Base plate for a benchtop microplate stacker, 400 a year. Points are (x, y) in mm from the midpoint between the two stacks on its top face, x rearward; parts underneath seat at z -8.

M4: legs (-120/143, ±60); lift spine (0, ±28); belt tensioner (-167, 4), whose post rises at y -20.
M3: side rails (±70, ±77); cam hangers (±107, ±57/-20); shield (±57, 59.5); socket panel (170.5, -70/11/65).
Carrier rail: y 11, x -173 to 162, M4 every 80 from -125.5. Its block runs 3.5 above, y -9 to 31; the carrier's belt clamp runs 1.5 above, y -33.5 to -21.5. Load: 4 N at x -230.
Carrier motor, NEMA 17: (160, -20).
Press fits: rod guides 6.06, (±41/±73, ±70); stop dowels 4, (-133/164, 34.5); spring pin 3, (-153, 12.3).
Sensors M5: (149, 27.5), (132.5, 70), (-130, -40).
Lift posts 10 x 3 pass at (±19/±95, ±40). Lead screws end at z -5, (±57, 0). With a lift up, its nut, 10.2 across, reaches z -6 round the screw, and the nut's two M3 screws, 8 to either side in x, reach z -6.5.
Cables pass at (132, 46) and at both front corners.

Spills must drain past the lead screws.

One plate has to line up the lifts, push rods, carrier and rails, so I mill it from 6061, 8 mm thick, and anodise it. Counterbores 4 mm deep sink the M4 heads and leave 4 mm beneath them. At the lift spine that is necessary, since the carrier's block passes only 3.5 mm above one head and its belt clamp 1.5 mm above the other.

A nose 28 mm wide runs out to x = -174 under the rail and leaves the tensioner's post free beside it. Its root sees 4 N x 92 mm / (28 x 8² / 6) = 1.2 N/mm².

Eight windows, 18 x 16 mm, pass the lift posts with at least 2 mm to spare and let a spill through. Over each lead screw there is only a blind pocket from below, 4.5 mm deep. It clears the screw's end by 1.5 mm and leaves a 3.5 mm roof, so liquid can't run straight down the thread. Rod guides and dowels get slightly undersize holes, which hold them by press fit.

The model, in FreeCAD:

```python
"""Deck."""

import math

import FreeCAD as App
import Part
from FreeCAD import Vector

NEMA = {17: (42, 31, 3), 11: (28, 23, 2.5)}  # body, hole spacing, thread
PILOT_D = 22
MGW12 = (24, 8.5, 40, 4, 4, 40, 46, 14, 28, 15, 3.6)
PRESS = 0.02  # a dowel's hole is reamed this much under
DECK_T = 8
DECK_Y = 80
DECK_FRONT = -138
DECK_REAR = 180
NOSE_X = -174
LEGS = [(x, y) for x in (-120, 143) for y in (-60, 60)]
WALL_T = 6
SIDE_Y = 77
STACK_X = 57
SIDE_SCREWS = (-70, 70)
PLATE_SENSOR = (-130, -40)
WIRE_WAY_X = -126
WIRE_WAY_Y = 68
PUSH_X = 16
CAM_Y = 70
GUIDE_HOLE = 6
HANGER_X = 110
HANGER_TAPS = (-57, -20, 57)
HANGER_SCREWS = [(s * (HANGER_X - WALL_T / 2), y) for s in (-1, 1) for y in HANGER_TAPS]
CAM_SENSOR = (132.5, CAM_Y)
POST_Y = 40
SPINE_Y = 28
GRIP_X = -230
RAIL_X = -5.5
RAIL_Y = 11
RAIL_L = 335
OVERRUN = 1
DRIVE_X = 160
IDLER_X = -167
BELT_Y = -20
TENSION_Y = 4
COIL_R = 6
COIL_WIRE = 1.6
COIL_PIN = (IDLER_X + 14, TENSION_Y + COIL_R + COIL_WIRE / 2 + 1.5)
CARRIER_PIN = (102, 34.5)
CARRIER_SENSOR = (149, 27.5)
CARRIER_STOPS = [(GRIP_X + CARRIER_PIN[0] - 4 - OVERRUN, CARRIER_PIN[1]), (STACK_X + CARRIER_PIN[0] + 4 + OVERRUN, CARRIER_PIN[1])]
SHIELD_SCREWS = [(-57, 59.5), (57, 59.5)]
PANEL_X = 170.5
PANEL_SCREWS = (-70, 65)
USB_Y = -8
SERIAL_Y = 30
PILLAR_Y = (USB_Y + SERIAL_Y) / 2
SIDES = (-1, 1)


def outline(*corners):
    """The face of a polygon; a corner's third number is its radius."""
    arcs = []
    for i, (x, y, r) in enumerate(corners):
        p = Vector(x, y, 0)
        before = (Vector(*corners[i - 1][:2], 0) - p).normalize()
        after = (Vector(*corners[(i + 1) % len(corners)][:2], 0) - p).normalize()
        half = before.getAngle(after) / 2
        reach = r / math.tan(half)
        middle = p + (before + after).normalize() * (r / math.sin(half) - r)
        arcs.append((p + before * reach, middle, p + after * reach))
    edges = []
    for i, arc in enumerate(arcs):
        edges.append(Part.Arc(*arc).toShape())
        edges.append(Part.LineSegment(arc[2], arcs[(i + 1) % len(arcs)][0]).toShape())
    return Part.Face(Part.Wire(edges))


def mirrored(*half):
    """Corners, followed by their mirror images."""
    return [*half, *[(x, -y, r) for x, y, r in half[::-1]]]


def grid(dx, dy, x=0, y=0):
    return [(x + i * dx / 2, y + j * dy / 2) for i in SIDES for j in SIDES]


def holes(shape, points, d, counterbore=None):
    """The shape with holes drilled through the deck from its top."""
    shape = shape.cut([Part.makeCylinder(d / 2, DECK_T + 2, Vector(x, y, -DECK_T - 1)) for x, y in points])
    if counterbore:
        width, depth = counterbore
        shape = shape.cut([Part.makeCylinder(width / 2, depth + 1, Vector(x, y, -depth)) for x, y in points])
    return shape


def motor_holes(size, x=0, y=0):
    return grid(NEMA[size][1], NEMA[size][1], x, y)


def rail_holes(guide, length, middle=0):
    count = (length - 10) // guide[2] + 1
    return [middle + (k - (count - 1) / 2) * guide[2] for k in range(count)]


RAIL_SCREWS = [(x, RAIL_Y) for x in rail_holes(MGW12, RAIL_L, RAIL_X)[1::2]]
PUSH_RODS = [(stack * STACK_X + side * s * PUSH_X, side * CAM_Y) for stack in (1, -1) for side in (1, -1) for s in SIDES]

deck = outline(
    *mirrored((DECK_FRONT, -WIRE_WAY_Y, 3), (WIRE_WAY_X, -WIRE_WAY_Y, 4.5), (WIRE_WAY_X, -DECK_Y, 2), (DECK_REAR, -DECK_Y, 3)),
    (DECK_FRONT, RAIL_Y + 14, 4.5), (NOSE_X, RAIL_Y + 14, 5), (NOSE_X, RAIL_Y - 14, 5), (DECK_FRONT, RAIL_Y - 14, 4.5),
).extrude(Vector(0, 0, -DECK_T))

window = outline(*mirrored((-9, -8, 4.5), (9, -8, 4.5))).extrude(Vector(0, 0, -DECK_T))
deck = deck.cut([window.translated(Vector(x, y, 0)) for s in SIDES for x, y in grid(80, 2 * POST_Y, s * STACK_X)])
deck = holes(deck, [(DRIVE_X, BELT_Y), (132, 46)], PILOT_D + 0.5)  # motor pilot and cable way

# blind, so that the deck roofs the lead screws
slot = Part.Face(Part.Wire([
    Part.LineSegment(Vector(-4.5, -6.5, 0), Vector(4.5, -6.5, 0)).toShape(),
    Part.Arc(Vector(4.5, -6.5, 0), Vector(11, 0, 0), Vector(4.5, 6.5, 0)).toShape(),
    Part.LineSegment(Vector(4.5, 6.5, 0), Vector(-4.5, 6.5, 0)).toShape(),
    Part.Arc(Vector(-4.5, 6.5, 0), Vector(-11, 0, 0), Vector(-4.5, -6.5, 0)).toShape(),
])).extrude(Vector(0, 0, 4.5))
deck = deck.cut([slot.translated(Vector(s * STACK_X, 0, -DECK_T)) for s in SIDES])

deck = holes(deck, LEGS + [(0, s * SPINE_Y) for s in SIDES], 4.5, (8, 4))
deck = holes(deck, motor_holes(17, DRIVE_X, BELT_Y) + [(PANEL_X, y) for y in PANEL_SCREWS] + HANGER_SCREWS, 3.4, (6.5, 4))
deck = holes(deck, PUSH_RODS, GUIDE_HOLE)
deck = holes(deck, [(x, s * SIDE_Y) for x in SIDE_SCREWS for s in SIDES], 3.4)
deck = holes(deck, RAIL_SCREWS + [(IDLER_X, TENSION_Y)], 4)
deck = holes(deck, SHIELD_SCREWS + [(PANEL_X, PILLAR_Y)], 3)
deck = holes(deck, CARRIER_STOPS, 4 - PRESS)
deck = holes(deck, [CARRIER_SENSOR, CAM_SENSOR, PLATE_SENSOR], 5)
deck = holes(deck, [COIL_PIN], 3 - PRESS)

result = deck
Part.show(result)
```
